Frame of a clamp that locks a breaker's toggle off; 60,000 a year. Datum: breaker face (z 0) under the lever's pivot (y 0), sizes in mm.

- Lever: 13.8 wide, on a pin stepped 4.8/3.4 at z 7.5.
- First jaw: 13.8 wide, slides 0.95 along y on four captive lugs, 4.9 × 2.6, at y 10.2 when clamped, z 3.4 and 14.5, spanning 18.4 and 17.2. Enters from the pivot end.
- Second jaw: 13.2 wide, follows a screw axis through y 41.3, z 12, falling 12° toward the pivot, on 2.1 ribs 6.4 below it, spanning 18.2. Enters from the pivot end, its ribs under the cheeks until they rise into the toggle's gap.
- Screw sleeve: 5.9; its 12 thrust ring presses outward with 520 N. Wheel, 10 × 5.1, beyond y 41.3.
- Toggle: 13 wide, 5 to 12 thick, from y 15.9. On ganged breakers a tie bar runs from it out through both cheeks.
- Padlock shackle: up to 8, at y 56, z 9.7, pulling up with 220 N. Lever's eye fills x −4.6 to −1.
- Width: 25 maximum.

The jaws push pivot and screw apart with 520 N, across a gap that the toggle needs open from below. So the frame is two cheeks joined by a 4.4 mm end wall. I mould it in PPA-GF50, a partly aromatic nylon with 50% glass, parted on the middle plane: notch, slots and padlock eye lie along the pull, and one slide along the screw's axis forms the channel and the sleeve's hole.

Over the notch the cheeks rise to 20.5 mm and swell 1.6 mm outward, since they bend most there. The notch's top corners are rounded 2 and 3 mm. Rebates lead the first jaw's lugs in. They are 0.75 mm shallower per side than the lugs, so each cheek springs and the lugs snap into their slots.

The eye is 4.4 mm thick with a 9.6 mm hole, and keeps to x above 0. The pull on it decides the nylon: with the frame held fast and the clamp tight, 220 N at the eye puts about 150 MPa on the inclined slot's end and on the notch. PPA-GF50 keeps about 200 when moist and bears that; PA6-GF30 keeps about 110, some 40 too little:

- Notch: two cheeks, each about 4 × 9 mm, have a section modulus of 2 × 4 × 9² / 6 = 108 mm³. The pull gives 220 × 34 / 108 = 69 MPa and the clamp 520 × 8 / 108 + 520 / 72 = 46 MPa; the rounded corner raises their sum about 1.3 times.
- Slot's end: the cheeks above it, each 2.7 × 10.5 mm, carry 220 × 19 / 99 + 520 / 57 = 51 MPa, which the slot's round end can triple.

PPA-GF50 is stiffer, and breaks at about 2% stretch. The snap stays well below that: a cheek 4 mm thick, sprung 0.75 mm at 27 mm from the end wall, stretches 1.5 × 4 × 0.75 / 27² = 0.6%.

The model, in CadQuery:

```python
"""Body, moulded in PPA-GF50."""

from math import cos, radians, tan
import cadquery as cq

WIDTH, HEIGHT, NOSE, CROWN_R, CHIN_R, REAR_R, EDGE_R = 19, 18.3, 7.2, 12.5, 5.5, 2, 0.4
DRAFT, SLIDE_DRAFT = 0.6, 0.5
PIVOT_Z, PIVOT_PLAY = 7.5, 0.15
CHANNEL, CORNER_R, WALL, FLOOR_L = 13.6, 0.8, 4.4, 14  # between the cheeks at the end wall, that wall, and the floor that ties the lips under the inclined slots
WALL_TOP, HUMP_TOP, HUMP_W = 16.3, 17.6, 7  # the wall rises over the screw's hole
ARCH = [(33.5, WALL_TOP), (28, 20.5), (15, 20.5), (9.5, HEIGHT)]  # the cheeks deepen over the notch
SWELL, SWELL_AT, SWELL_R = 1.6, (20, 11), (5, 12.5)  # and thicken there in a soft blend, against the clamp's bending
SLOPE, WALL_Y, WALL_Z = 12, 41.3, 12  # the screw's axis, and where it leaves the end wall
NOTCH = [(14.8, 0), (12.95, 8.7), (23.6, 12.4), (26.4, 3), (28.5, 0)]  # clears the tie bar of ganged breakers; its front edge lies behind the teeth of the open first jaw
NOTCH_R = (2, 3)  # its top corners are rounded further, as the clamp bends the cheeks most there
GUIDE_Y, GUIDE_Z, GUIDE_L, GUIDE_W = 9.6, (3.4, 14.5), 6.4, 2.8
ENTRY_Y, ENTRY_L, ENTRY_W, SNAP = 5, 2.8, 3.6, 0.75  # rebates inside the cheeks lead the first jaw's lugs from the nose to their slots
TRACK_DROP, TRACK_W, TRACK_END, TRACK_L = 6.4, 2.3, 4.2, 18  # inclined slot, under the screw's axis
GROOVE_END, GROOVE_DEPTH = 1.8, 0.8  # it runs out as a groove, over a web that carries the eye's pull
TAIL_W, TAIL_END, TAIL_DROP, TAIL_L = 10.6, 48.7, 5.5, 8.5  # its top lies under the wheel
POCKET_AT, POCKET_D = (45, 3.7), 3  # the tail is cored beside the eye
EYE_Y, EYE_Z, EYE_D, EYE_R, EYE_RISE, EYE_T = 56, 9.7, 9.6, 6.9, 1.2, 4.4  # for shackles to 8; the ring is thicker on top, where it is loaded
LUG_SPAN = (18.4, 17.2)
SLEEVE_D = 5.9
SCREW_PLAY = 0.2
RIVET_D = 4.8
TAIL_D = 3.4
SCREW_AXIS = cq.Location((0, WALL_Y, WALL_Z), (1, 0, 0), SLOPE)  # its y runs out along the screw


def along(inward, above):
    """The point (y, z) that lies inward of the end wall's outside and above the screw's axis."""
    return tuple((SCREW_AXIS * cq.Location((0, -inward, above))).toTuple()[0])[1:]


def leaning(inward, z):
    """The point (y, z) at height z on a face that stands square to the screw."""
    return WALL_Y - inward / cos(radians(SLOPE)) - (z - WALL_Z) * tan(radians(SLOPE)), z


def near(shapes, *points):
    """The shape nearest to each point."""
    spots = [cq.Vertex.makeVertex(*cq.Vector(*point).toTuple()) for point in points]
    return [min(shapes, key=lambda shape: shape.distance(spot)) for spot in spots]


def polygon(*points):
    return cq.Workplane().polyline(points).close().val()


def rounded(outline, radius, *corners):
    """The outline with the corners nearest to the given points rounded."""
    return outline.fillet2D(radius, near(outline.Vertices(), *corners))


def drafted(plane, outline, length, draft=DRAFT):
    """The outline, drawn in the plane's own coordinates, extruded with draft and sharp corners."""
    tip = outline.offset2D(-abs(length) * tan(radians(draft)), "intersection")[0]
    solid = cq.Solid.makeLoft([outline, tip.moved(cq.Location((0, 0, length)))])
    return cq.Workplane(obj=solid.moved(plane.location))


def channel(length=55):
    """The room between the cheeks, which widens toward the nose, with the screw's hole and the rebates for the first jaw's lugs."""
    mouth, floor = CHANNEL / 2 + length * tan(radians(SLIDE_DRAFT)), -TRACK_DROP - TRACK_W / 2
    plan = polygon((-CHANNEL / 2, -WALL), (-mouth, -WALL - length), (mouth, -WALL - length), (CHANNEL / 2, -WALL))
    plan = rounded(plan, CORNER_R, (-CHANNEL / 2, -WALL), (CHANNEL / 2, -WALL))
    room = cq.Workplane(cq.Plane(SCREW_AXIS)).placeSketch(cq.Sketch().face(plan)).extrude(HEIGHT + 2, both=True)
    room = room.cut(
        cq.Workplane("YZ")
        .polyline([along(0, floor), along(FLOOR_L, floor - 0.2), along(FLOOR_L, -HEIGHT - 2), along(0, -HEIGHT - 2)])
        .close()
        .extrude(WIDTH, both=True)
    )
    inward = cq.Plane(SCREW_AXIS * cq.Location((0, 0, 0), (1, 0, 0), 90))
    room = room.union(cq.Workplane(inward).circle((SLEEVE_D + SCREW_PLAY) / 2).extrude(WALL))
    for z, span, out in zip(GUIDE_Z, LUG_SPAN, (-1, 1)):
        plane = cq.Plane(cq.Location((0, ENTRY_Y, z), (1, 0, 0), 90 + SLOPE) * cq.Location((0, 0, -ENTRY_L)))
        entry = cq.Workplane().center(0, out * ENTRY_W).rect(span - 2 * SNAP, 3 * ENTRY_W).val()
        room = room.union(drafted(plane, entry.fillet2D(0.3, entry.Vertices()), length, -SLIDE_DRAFT))
    return room


MIDDLE = cq.Plane.named("YZ")

# Cheeks and end wall
side = polygon((-NOSE, 0), leaning(0, 0), leaning(0, WALL_TOP), *ARCH, (-NOSE, HEIGHT))
side = rounded(side, CROWN_R, (-NOSE, HEIGHT))
side = rounded(side, CHIN_R, (-NOSE, 0))
side = rounded(side, 6, *ARCH)
body = drafted(MIDDLE, side, WIDTH / 2 + SWELL + 1).mirror("YZ", union=True)

# Their outsides, which swell over the notch
outsides = (
    cq.Workplane("XY", origin=(0, *SWELL_AT))
    .moveTo(0, 0)
    .lineTo(WIDTH / 2 + SWELL, 0)
    .lineTo(WIDTH / 2 + SWELL, SWELL_R[0])
    .tangentArcPoint((WIDTH / 2 + SWELL / 2, sum(SWELL_R) / 2), relative=False)
    .tangentArcPoint((WIDTH / 2, SWELL_R[1]), relative=False)
    .lineTo(WIDTH / 2, WALL_Y)
    .lineTo(0, WALL_Y)
    .close()
    .revolve(360, (0, 0, 0), (1, 0, 0))
    .mirror("YZ", union=True)
)
body = body.intersect(outsides)
rear = near(body.val().Edges(), *[(x, WALL_Y, WALL_Z) for x in (-WIDTH / 2, WIDTH / 2)])
body = body.newObject(rear).fillet(REAR_R)
rims = near(body.val().Edges(), *[(x, 0, z) for x in (-WIDTH / 2, WIDTH / 2) for z in (0, HEIGHT)])
body = body.newObject(rims).fillet(EDGE_R)

hump = polygon(leaning(0, WALL_Z), leaning(0, HUMP_TOP), leaning(WALL + 1, HUMP_TOP), leaning(WALL + 1, WALL_Z))
hump = rounded(hump, 0.6, leaning(0, HUMP_TOP))
body = body.union(drafted(MIDDLE, hump, HUMP_W / 2).mirror("YZ", union=True))
body = body.cut(channel())

# Toggle notch, bevelled where the cheek swells, guide slots and inclined slot
notch = polygon((NOTCH[-1][0], -1), *NOTCH[::-1], (NOTCH[0][0], -1))
for corner, radius in zip(NOTCH[1:], NOTCH_R):
    notch = rounded(notch, radius, corner)
slots = [cq.Workplane().center(GUIDE_Y, z).slot2D(GUIDE_L, GUIDE_W).val() for z in GUIDE_Z]
slots.append(cq.Workplane().center(*along(TRACK_END + TRACK_L / 2, -TRACK_DROP)).slot2D(TRACK_L, TRACK_W, SLOPE).val())
for way in (-1, 1):
    for x, flare in ((CHANNEL / 2, DRAFT), (WIDTH / 2 + 0.2, 45)):
        body = body.cut(drafted(cq.Plane.named("YZ", (way * x, 0, 0)), notch, way * 5, -flare))
    for slot in slots:
        body = body.cut(drafted(cq.Plane.named("YZ", (way * (CHANNEL / 2 - CORNER_R), 0, 0)), slot, way * 6, -DRAFT))
    body = body.cut(
        cq.Workplane("YZ", origin=(way * WIDTH / 2, 0, 0))
        .center(*along(GROOVE_END + TRACK_L / 2, -TRACK_DROP))
        .slot2D(TRACK_L, TRACK_W, SLOPE)
        .extrude(-way * GROOVE_DEPTH)
    )

# Tail, which blends into the eye
root, neck = along(0, -TAIL_DROP), along(-TAIL_L, -TAIL_DROP)
tail = polygon(leaning(1, 0), (neck[0], 0), neck, root, along(0, 1.5 - TAIL_DROP), along(1, 1.5 - TAIL_DROP))
tail = rounded(tail, 1.2, root)
plan = polygon((-TAIL_W / 2, 0), (TAIL_W / 2, 0), (TAIL_W / 2, TAIL_END - 1), (EYE_T - 0.2, neck[0]), (0.2, neck[0]), (0, TAIL_END), (-TAIL_W / 2, TAIL_END - 0.2))
plan = rounded(plan, 1.2, (0, TAIL_END), (-TAIL_W / 2, TAIL_END))
body = body.union(
    drafted(MIDDLE, tail, TAIL_W / 2)
    .mirror("YZ", union=True)
    .intersect(cq.Workplane().placeSketch(cq.Sketch().face(plan)).extrude(HEIGHT))
)

# Padlock eye, as deep as the tail at its neck
eye = (
    cq.Workplane()
    .moveTo(EYE_Y + EYE_R, EYE_Z + EYE_RISE)
    .threePointArc((EYE_Y, EYE_Z + EYE_RISE + EYE_R), (EYE_Y - EYE_R, EYE_Z + EYE_RISE))
    .lineTo(EYE_Y - EYE_R, neck[1] - 0.4)
    .lineTo(*along(0, -TAIL_DROP - 0.2))
    .lineTo(*leaning(0, 0))
    .lineTo(EYE_Y + EYE_R, 0)
    .close()
    .val()
)
eye = rounded(eye, 4, (EYE_Y + EYE_R, 0))
eye = rounded(eye, 1.5, (EYE_Y - EYE_R, neck[1]))
hole = cq.Workplane("YZ", origin=(0, EYE_Y, EYE_Z)).circle(EYE_D / 2).extrude(EYE_T, taper=-DRAFT)
body = body.union(drafted(MIDDLE, eye, EYE_T).cut(hole))
body = body.cut(cq.Workplane("ZY", origin=(0, *POCKET_AT)).circle(POCKET_D / 2).extrude(TAIL_W, taper=-DRAFT))

# Holes for the rivet's two steps
pivot = cq.Workplane("YZ", origin=(0, 0, PIVOT_Z))
body = body.cut(pivot.circle((RIVET_D + PIVOT_PLAY) / 2).extrude(-WIDTH))
pivot = cq.Workplane("YZ", origin=(0, 0, PIVOT_Z))
body = body.cut(pivot.circle((TAIL_D + PIVOT_PLAY) / 2).extrude(WIDTH))

result = body
```
